The table of a 6 t welding positioner turns on a spindle in two taper roller bearings. This part holds the bearings and is welded into a cradle of two parallel plates. Positions run rearward from the front plate's rear face.

- Front plate: 25 mm thick, −25 to 0. Rear plate: 20 mm thick, 200 to 220. Both are bored to suit, and this part should set their distance.
- Front bearing, 180 × 280 × 64: −44 to 20, cup backed at 20. Its cage needs a shoulder bore of 247 to 264 mm.
- Rear bearing, 160 × 240 × 51: 140 to 191, cup backed at 140.
- Front seal, 250 × 280 × 15, air side at −65.
- Rear cap seated at 235: 240 mm spigot 8 mm long, six M10 on 285 mm.
- Radial loads up to about 190 kN in front and 120 kN behind, at 0.5 rpm.
- 20 a year.

Everything here is round and on one axis, so the part is turned from hollow bar. S355 welds well to the cradle's plates. Both bearing seats are finished after welding, in one holding, so that weld distortion doesn't put them out of line.

The tube is 300 mm long. Its middle 200 mm is 340 mm in diameter and its ends are 330 mm. The plates slip over the ends and stop against the two steps, which sets their distance without a jig.

The front seat, 280 mm less 0.04 for a light press, runs out to the front face, so the seal uses the same bore. The wall there is 25 mm. Behind the cup, a 252 mm bore 36 mm long leaves room for the cage and for a drift to knock the cup out. The bore then narrows to 220 mm, which gives the rear cup a 10 mm shoulder.

The rear seat also takes the cap's spigot. Six M10 threads, 20 mm deep, sit in the middle of the 45 mm wall.

CAD program (OpenSCAD, mm):

```openscad
// Bearing tube.
//
// Its front end lies on z = 0 and z runs rearward, so the front plate's rear face is at z = 65.
// Sizes that end in _Y count rearward from the cradle's tilt axis, 10 behind that face.

$fn = 96;
TURNED_FN = 360;
eps = 0.01;

EDGE = 1;  // lead-in chamfer of turned pieces
DECK_Y = -10;
BACK_Y = 190;
TUBE_Y = -75;
TUBE_L = 300;
TUBE_D = 330;
TUBE_SHOULDER = 340;
TUBE_BORE = 220;
CAGE_D = 252;  // room behind the front cup for the cage and for a drift; the 32036 asks for 247 to 264
CAGE_L = 36;
CAP_PCD = 285;
CAP_TAP = 20;
CAP_THREAD = 10;
CAP_PITCH = 1.5;
CAP_COUNT = 6;
FRONT_BEARING_OUTSIDE = 280;
REAR_BEARING_OUTSIDE = 240;
FRONT_CUP_Y = 10;
REAR_CUP_Y = 130;
CUP_PRESS = 0.04;

// Rows of [diameter, length] from z = 0
TUBE_OUTSIDE = [
    [TUBE_D, DECK_Y - TUBE_Y],
    [TUBE_SHOULDER, BACK_Y - DECK_Y],
    [TUBE_D, TUBE_Y + TUBE_L - BACK_Y]
];
TUBE_INSIDE = [
    [FRONT_BEARING_OUTSIDE - CUP_PRESS, FRONT_CUP_Y - TUBE_Y],
    [CAGE_D, CAGE_L],
    [TUBE_BORE, REAR_CUP_Y - FRONT_CUP_Y - CAGE_L],
    [REAR_BEARING_OUTSIDE - CUP_PRESS, TUBE_Y + TUBE_L - REAR_CUP_Y]
];

function step_z(steps, k) = k == 0 ? 0 : step_z(steps, k - 1) + steps[k - 1][1];

function reversed(points) = [for (i = [len(points) - 1 : -1 : 0]) points[i]];

// [r, z] along a row of [diameter, length] from z = 0, with a chamfer on every edge that stands out.
function contour(steps, inside = false) =
    let (out = inside ? -1 : 1, last = len(steps) - 1)
    [for (k = [0 : last])
        let (
            d = steps[k][0],
            r = d / 2,
            z0 = step_z(steps, k),
            z1 = z0 + steps[k][1],
            before = k == 0 ? true : out * (d - steps[k - 1][0]) > 2 * EDGE,
            after = k == last ? true : out * (d - steps[k + 1][0]) > 2 * EDGE
        )
        each concat(
            before ? [[r - out * EDGE, z0], [r, z0 + EDGE]] : [[r, z0]],
            after ? [[r, z1 - EDGE], [r - out * EDGE, z1]] : [[r, z1]]
        )
    ];

// Half the section of a turned piece with a through bore.
module lathe_section(outside, inside) {
    polygon(concat(contour(outside), reversed(contour(inside, true))));
}

// A blind tapped hole, down from z = 0: its thread, and three pitches of core hole below.
module blind_tap(d, pitch, depth) {
    translate([0, 0, -depth])
        cylinder(d = d, h = depth + eps);
    translate([0, 0, -depth - 3 * pitch])
        cylinder(d = d - pitch, h = depth + 3 * pitch + eps);
}

difference() {
    rotate_extrude($fn = TURNED_FN)
        lathe_section(TUBE_OUTSIDE, TUBE_INSIDE);

    for (k = [0 : CAP_COUNT - 1])
        rotate([0, 0, 360 * k / CAP_COUNT])
            translate([CAP_PCD / 2, 0, TUBE_L])
                blind_tap(CAP_THREAD, CAP_PITCH, CAP_TAP);
}
```
